This part encloses the wrist's belt drive on the right of a robot forearm, in coolant mist and chips. One per arm, 200 arms a year.

Datum, in mm: x from the elbow axis, z from the forearm's roll axis. The rim lies 46 from the middle plane.
- Seam, smooth through (225,-40) (265,-43) (305,-47) (339,-49) (365,-42) (383,-24) (389,0) (382,24) (364,42) (339,48) (305,50) (265,51) (220,52) (180,54) (151,54) (136,47) (123,24) (116,0) (122,-22) (134,-42) (153,-47) (186,-42).
- M4 threads, 6.8 deep: (147,47) (125,0) (146,-41.6) (262,45.5) (262,-37) (361,37.5) (361,-37.5).
- Gasket, 0.85 thick squeezed.
- Pulleys: 34 across at (340,0), up to 18.6 above the rim; 30 across at (220,0), up to 17. The belt runs between them, 10.5 to 16.5 above the rim.
- Wrist gear, under the larger pulley: 70 across at (340,0), up to 9.5 above the rim. Its eight screw heads, on a 64 circle, reach 12.5.
- The forearm rolls close past the upper arm: stay within 80 of the roll axis.

Two limits squeeze this cover: a pulley 18.6 mm above the rim inside, and 80 mm from the roll axis outside. A main face 23 mm above the seam satisfies both, with the flanks curving in so that the farthest edge stays at about 78 mm.

It is sand cast in A356 with a 3.5 mm wall. Over the larger pulley I don't rely on the cast surface: a 40 mm bore is machined from inside to 20 mm above the seam. That leaves a 3 mm wall and 20 + 0.85 − 18.6 = 2.25 mm of running gap.

Seven screws pass through 11 mm bosses that stand on the seam, with seats cut into the flank at 5.5 or 9.5 mm. The face carries a shallow swell, 2 mm high, and an oval dimple. The inside follows both to keep the wall even, and the dimple dips between the belt's two runs, not onto one.

The part in FreeCAD (millimetres):

```python
"""Forearm cover right. x and z are the brief's; y = 0 is the seam, 46.85 from the middle plane, and the face lies toward -y."""

import math
import FreeCAD as App
import Part
from FreeCAD import Vector

FOREARM = 340
J5 = (FOREARM, 0)
COVER_WALL = 3.5
STOCK = 2
DRAFT = math.tan(math.radians(1.5))
BOSS = 11  # round a cover screw
FORE_CROWN = 23
FORE_SIDE = [
    (225, -40, 225, -19, 0), (265, -43, 267, -24, 0), (305, -47, 305, -29, 0), (339, -49, 335, -31, 0), (365, -42, 352, -25, 0), (383, -24, 361, -14, 0),
    (389, 0, 364, 0, 0), (382, 24, 361, 14, 0), (364, 42, 352, 24, 0), (339, 48, 335, 28, 0), (305, 50, 305, 28, 0), (265, 51, 265, 29, 0),
    (220, 52, 220, 31, 0), (180, 54, 182, 34, 0), (151, 54, 159, 35, 0.2), (136, 47, 148, 31, 0.7), (123, 24, 144, 19, 1), (116, 0, 143, 5, 1),
    (122, -22, 144, -6, 1), (134, -42, 148, -14, 0.7), (153, -47, 161, -17, 0.2), (186, -42, 189, -18, 0)]
FLANK = [(0, 0, 0), (0.16, 0.015, 0.1), (0.32, 0.06, 0.21), (0.48, 0.17, 0.35), (0.64, 0.35, 0.5), (0.8, 0.58, 0.68), (0.93, 0.81, 0.86), (1, 1, 1)]
SWELL = [(189, -17, 189, -13), (225, -18, 225, -14), (265, -22, 252, -16), (295, -25, 266, -16), (300, -13, 265, -10), (277, 9, 247, 3), (250, 24, 228, 14),
         (220, 29, 208, 22), (184, 32, 182, 27), (161, 32, 163, 27), (149, 24, 153, 21), (145, 5, 149, 5), (149, -11, 153, -8), (163, -16, 164, -12)]
SWELL_RISE = 2
SWELL_START = 4.78  # where the swell's outline closes, counted in points: inside the dimple
FORE_SCREWS = [(147, 47, 9.5), (125, 0, 5.5), (146, -41.6, 5.5), (262, 45.5, 9.5), (262, -37, 9.5), (361, 37.5, 9.5), (361, -37.5, 9.5)]
SCREW_CLEAR = 4.5
SCREW_HEAD = 8
DIMPLE = (267, 2)
OVERCUT = 3  # a cut starts this far above its nominal top


def spot(at, h):
    """The point h out from the seam, at the x and z of `at`."""
    return Vector(at[0], -h, at[1])


def polar(at, r, angle):
    return (at[0] + r * math.cos(math.radians(angle)), at[1] + r * math.sin(math.radians(angle)))


def stood(solid, at, h):
    """A round solid stood on end at height h, with its seam line toward the nearest wall."""
    angle = math.degrees(math.atan2(7.5 * at[1], at[0] - 252))
    turn = App.Rotation(Vector(1, 0, 0), 90) * App.Rotation(Vector(0, 0, 1), angle)
    solid.Placement = App.Placement(spot(at, h), turn)
    return solid


def inset(points, d):
    """A counter-clockwise smooth outline moved inward by d, one number or one for each point."""
    out = []
    for k, (before, here, after) in enumerate(zip(points[-1:] + points[:-1], points, points[1:] + points[:1])):
        u = Vector(here[0] - before[0], here[1] - before[1], 0)
        v = Vector(after[0] - here[0], after[1] - here[1], 0)
        along = u * (1 / u.Length**2) + v * (1 / v.Length**2)
        along.normalize()
        along = along * (d[k] if isinstance(d, list) else d)
        out.append((here[0] - along.y, here[1] + along.x))
    return out


def curve(points, h, start=0):
    """A closed smooth outline."""
    spline = Part.BSplineCurve()
    spline.interpolate(Points=[spot(p, h) for p in points], PeriodicFlag=True, Parameters=[float(k) for k in range(len(points) + 1)])
    if start:
        spline.insertKnot(start)
        spline.setOrigin(int(start) + 2)
    return Part.Wire([spline.toShape()])


def evened(levels, count=17):
    """Levels at even steps, on curves that never overshoot the given ones."""
    flat = [[h, *(v for p in points for v in p[:2])] for h, points in levels]
    steps = [math.hypot(b[0] - a[0], math.dist(a[1:], b[1:]) / math.sqrt(len(a) / 2)) for a, b in zip(flat, flat[1:])]
    rates = [[(v - u) / step for u, v in zip(a, b)] for a, b, step in zip(flat, flat[1:], steps)]
    slopes = [rates[0], *([2 * p * q / (p + q) if p * q > 0 else 0 for p, q in zip(a, b)] for a, b in zip(rates, rates[1:])), rates[-1]]
    out = []
    for i in range(count):
        s, k = i * sum(steps) / (count - 1), 0
        while k < len(steps) - 1 and s > steps[k]:
            s, k = s - steps[k], k + 1
        t, step = s / steps[k], steps[k]
        row = [(1 + 2 * t) * (1 - t) ** 2 * a + t * (1 - t) ** 2 * step * p + t * t * (3 - 2 * t) * b + t * t * (t - 1) * step * q
               for a, b, p, q in zip(flat[k], flat[k + 1], slopes[k], slopes[k + 1])]
        out.append((row[0], list(zip(row[1::2], row[2::2]))))
    return out


def lofted(levels, start=0):
    """A smooth solid through (height, outline) levels."""
    if len(levels) > 4:
        levels = evened(levels)
    return Part.makeLoft([curve(points, h, start) for h, points in levels], True, False, False, 8)


def flank(rows, crown):
    """The levels of a cover's outside, from its seam at 0 to its flat face."""
    return [(crown * h, [(x + (fx - x) * (full + (lean - full) * k), z + (fz - z) * (full + (lean - full) * k)) for x, z, fx, fz, k in rows]) for h, full, lean in FLANK]


def lining(levels, wall):
    """The levels of the room that lies one wall inside those given."""
    out = []
    for k, (h, points) in enumerate(levels):
        (h0, below), (h1, above) = levels[max(k - 1, 0)], levels[min(k + 1, len(levels) - 1)]
        drop, depths = wall * (h / levels[-1][0]) ** 1.5, []
        for p, q, a, b in zip(points, inset(points, 1), below, above):
            slope = math.atan2((b[0] - a[0]) * (q[0] - p[0]) + (b[1] - a[1]) * (q[1] - p[1]), h1 - h0)
            depths.append((wall - drop * math.sin(slope)) / math.cos(slope))
        out.append((h - drop, inset(points, depths)))
    return out


def with_skirt(levels, depth):
    """The levels carried on below the seam, as stock for facing it."""
    return [(-depth, inset(levels[0][1], -depth / 5)), *levels]


def swell(depth):
    foot, top = (inset(points, depth * 0.6) for points in ([row[:2] for row in SWELL], [row[2:] for row in SWELL]))
    return lofted([(FORE_CROWN - 0.3 - depth, foot), (FORE_CROWN + SWELL_RISE - depth, top)], SWELL_START)


def oval(half, r, h):
    """A rectangle round the dimple's middle, with corners of r - 0.5."""
    arcs = []
    for a, b, angle in ((-1, -1, 180), (1, -1, 270), (1, 1, 0), (-1, 1, 90)):
        centre = (DIMPLE[0] + a * (half + 0.5), DIMPLE[1] + b * 0.5)
        arcs.append([spot(polar(centre, r - 0.5, angle + turn), h) for turn in (0, 45, 90)])
    edges = []
    for arc, following in zip(arcs, arcs[1:] + arcs[:1]):
        edges.append(Part.Arc(*arc).toShape())
        edges.append(Part.LineSegment(arc[2], following[0]).toShape())
    return Part.Wire(edges)


def dimple(depth):
    sections = ((4.5, FORE_CROWN - 8 - depth), (6, FORE_CROWN - 3 - depth), (13, FORE_CROWN + SWELL_RISE + 0.5 - depth))
    return Part.makeLoft([oval(4, r + depth * 0.9, h) for r, h in sections], True, False, False, 8)


outside = flank(FORE_SIDE, FORE_CROWN)
inside = lining(outside, COVER_WALL)

# the cover as cast
boss_length = 45 + STOCK + 2
bosses = [stood(Part.makeCone(BOSS / 2, BOSS / 2 + DRAFT * boss_length, boss_length), at, -STOCK - 2) for at in FORE_SCREWS]
core = lofted(with_skirt(inside, STOCK + 0.5)).fuse(swell(COVER_WALL))
core = core.cut(bosses).cut(dimple(COVER_WALL))
form = lofted(with_skirt(outside, STOCK)).fuse(swell(0)).cut(dimple(0))
piece = form.cut(core)

# seam
a, b = zip(*outside[0][1])
piece = piece.cut(Part.makeBox(max(a) - min(a) + 12, STOCK + OVERCUT, max(b) - min(b) + 12, Vector(min(a) - 6, 0, min(b) - 6)))

# room for the J5 pulley
room_floor = FORE_CROWN - COVER_WALL + 0.5
piece = piece.cut(Part.makeCylinder(20, 2.5 + OVERCUT, spot(J5, room_floor), Vector(0, 1, 0)))

# screw holes and screw heads
hole_depth = max(s[2] for s in FORE_SCREWS) + 1
holes = [stood(Part.makeCylinder(SCREW_CLEAR / 2, hole_depth + OVERCUT), s, -OVERCUT) for s in FORE_SCREWS]
heads = [stood(Part.makeCylinder(SCREW_HEAD / 2, FORE_CROWN + OVERCUT - s[2]), s, s[2]) for s in FORE_SCREWS]
piece = piece.cut(holes + heads)

result = piece
Part.show(result)
```
